Design the signal light for the front right corner of a driverless carrier; people must see it from the front and from the side. Measured from the floor under the middle of the axle, it stands on a chassis rim 62 high, and the body's skin begins at 80.5 above it. It follows the body's outline: side 292 from the centre line, corner radius 90, then a front arc of radius 600 that reaches 412 ahead. It runs from 150 ahead of the axle, round the corner, to 212 from the centre line. From 256 inward the skin is a front panel that is set back: its face lies 3.9 inside the outline at 80.5 and 3.3 at the rim, to which it comes down 0.5 beyond the light's front end. The rim has two M3 threads, at 271 out and 205 ahead, and at 251 out and 329 ahead. Inside goes a self-adhesive LED tape, 10 wide and 2 thick, 24 V and 4 W, whose lead leaves toward the rear. Screws must not show. We build 500 a year.

The light has to glow along a curve and hold its own tape, so I make it one trough in translucent PC. The outer wall is the lens, and the inner wall carries the LED tape, facing it across a gap of about 6.5. The trough is open at the top: the mould's core leaves that way, and the tape drops in the same way before the skin goes on. At the front the skin does not close it: the panel is set back further than the lens wall is thick, and by itself it would leave a slot up to 1.6 wide open to dust and splashes, along the top for about 50 and down the front end. So once the tape is in, a black self-adhesive polyester film, 0.2 thick with its glue, is stuck across both walls over the front 60 and folded down over that end. It is cut to the strip's outline and creased at the fold, and it leaves 0.3 of the seam of 0.5 free.

The strip is 18 high, which leaves a seam of 0.5 under the skin, and 14.5 deep at the foot, 13.9 at the top. Both walls are 2.5 thick at the top and 3 at the floor, from 1° of draft on each face. The floor is 2.5. Both ends are moulded open: the film shuts the front one, and the lead runs straight out to the rear.

Two round ears, 17 across, stand on the hidden side of the inner wall, over the rim's threads. Their 3.4 holes take M3 screws that the skin then covers.

The part in build123d (millimetres):

```python
"""Right light."""

import math
from functools import cache
from build123d import *

HALF_WIDTH, HALF_LENGTH, END_R, CORNER_R = 292, 412, 600, 90
RIM_Z = 62
SEAM = 0.5
LIGHT_FROM_Y, LIGHT_TO_X, LIGHT_TOP, LIGHT_DEPTH, LIGHT_WALL = -150, 212, 80, 14, 2.5
CLEAR = {3: 3.4, 4: 4.5, 5: 5.5, 6: 6.6, 8: 9, 10: 11}
LIGHT_SCREWS = [(271, -205), (251, -329)]  # over the rim's threads
DOWN = (Align.CENTER, Align.CENTER, Align.MAX)


def tan(angle):
    return math.tan(math.radians(angle))


def holes(points, z, d, depth):
    """Plain holes down from height z."""
    with Locations(*[(*p, z) for p in points]):
        Cylinder(d / 2, depth, align=DOWN, mode=Mode.SUBTRACT)


def shape(points, r=0):
    """A polygon, its corners rounded by r."""
    with BuildSketch() as sketch:
        area = sum(a[0] * b[1] - a[1] * b[0] for a, b in zip(points, [*points[1:], points[0]]))
        Polygon(*(points if area > 0 else points[::-1]), align=None)
        if r:
            fillet(sketch.vertices(), r)
    return sketch.sketch


def rounded(width, length, r):
    with BuildSketch() as sketch:
        if 2 * r >= max(width, length):
            Circle(r)
        elif 2 * r >= min(width, length):
            SlotOverall(max(width, length), 2 * r, rotation=90 * (length > width))
        else:
            RectangleRounded(width, length, r)
    return sketch.sketch


def drafted(sketch, z0, z1, draft, mode=Mode.ADD):
    """The sketch at z0, narrowing toward z1."""
    face = Pos(0, 0, z0) * sketch.face()
    if face.normal_at().Z * (z1 - z0) < 0:
        face = -face
    return extrude(face, abs(z1 - z0), taper=draft, mode=mode)


@cache
def outline(inset=0, half_width=HALF_WIDTH, half_length=HALF_LENGTH, corner_r=CORNER_R):
    """The body in plan: straight sides, arched ends and round corners."""
    x, y = half_width - inset, half_length - inset
    shoulder = y - END_R + inset + math.sqrt((END_R - inset) ** 2 - x * x)
    with BuildSketch() as sketch:
        with BuildLine():
            for s in (1, -1):
                ThreePointArc((-s * x, -s * shoulder), (0, -s * y), (s * x, -s * shoulder))
                Line((s * x, -s * shoulder), (s * x, s * shoulder))
        make_face()
        fillet(sketch.vertices(), corner_r - inset)
    return sketch.sketch


def mound(sketch, z0, z1, draft, edge_r=0):
    """A drafted solid with a rounded top edge."""
    with BuildPart() as body:
        drafted(sketch, z0, z1, draft)
        if edge_r:
            fillet(body.edges().group_by(Axis.Z)[-1], edge_r)
    return body.part


def light_span(margin=0):
    """The part of the front corner that a light strip takes."""
    return mound(shape([(LIGHT_TO_X + margin, LIGHT_FROM_Y - margin), (LIGHT_TO_X + margin, -450), (400, -450), (400, LIGHT_FROM_Y - margin)]), RIM_Z, LIGHT_TOP + 5, 1)


def light_inside(inset, z0):
    """The solid inside a face of the light strip that leans outward."""
    return mound(outline(inset - (LIGHT_TOP + 1 - RIM_Z) * tan(1)), LIGHT_TOP + 1, z0, 1)


@cache
def make_left_light():
    """A trough: its outer wall is the lens, its inner wall carries the LED tape. A black film shuts the front 60 and the front end once the tape is in."""
    with BuildPart() as trough:
        add(mound(outline(LIGHT_WALL - SEAM - (LIGHT_TOP - RIM_Z) * tan(1) + 0.6), LIGHT_TOP + 1, RIM_Z + LIGHT_WALL, 1))
        add(mound(outline(LIGHT_DEPTH - LIGHT_WALL - 0.6), RIM_Z, LIGHT_TOP + 2, 1), mode=Mode.SUBTRACT)
    with BuildPart() as light:
        drafted(outline(-SEAM), RIM_Z, LIGHT_TOP, 1)
        add(light_inside(LIGHT_DEPTH, RIM_Z), mode=Mode.SUBTRACT)
        add(light_span(), mode=Mode.INTERSECT)
        for p in LIGHT_SCREWS:  # ears
            drafted(Pos(p) * rounded(17, 17, 8.5), RIM_Z, RIM_Z + LIGHT_WALL, 2)
        add(trough.part, mode=Mode.SUBTRACT)
        holes(LIGHT_SCREWS, RIM_Z + LIGHT_WALL, CLEAR[3], LIGHT_WALL)
    return light.part


@cache
def make_right_light():
    with BuildPart() as light:
        add(make_left_light())
        mirror(about=Plane.YZ, mode=Mode.REPLACE)
    return light.part


result = make_right_light()
```
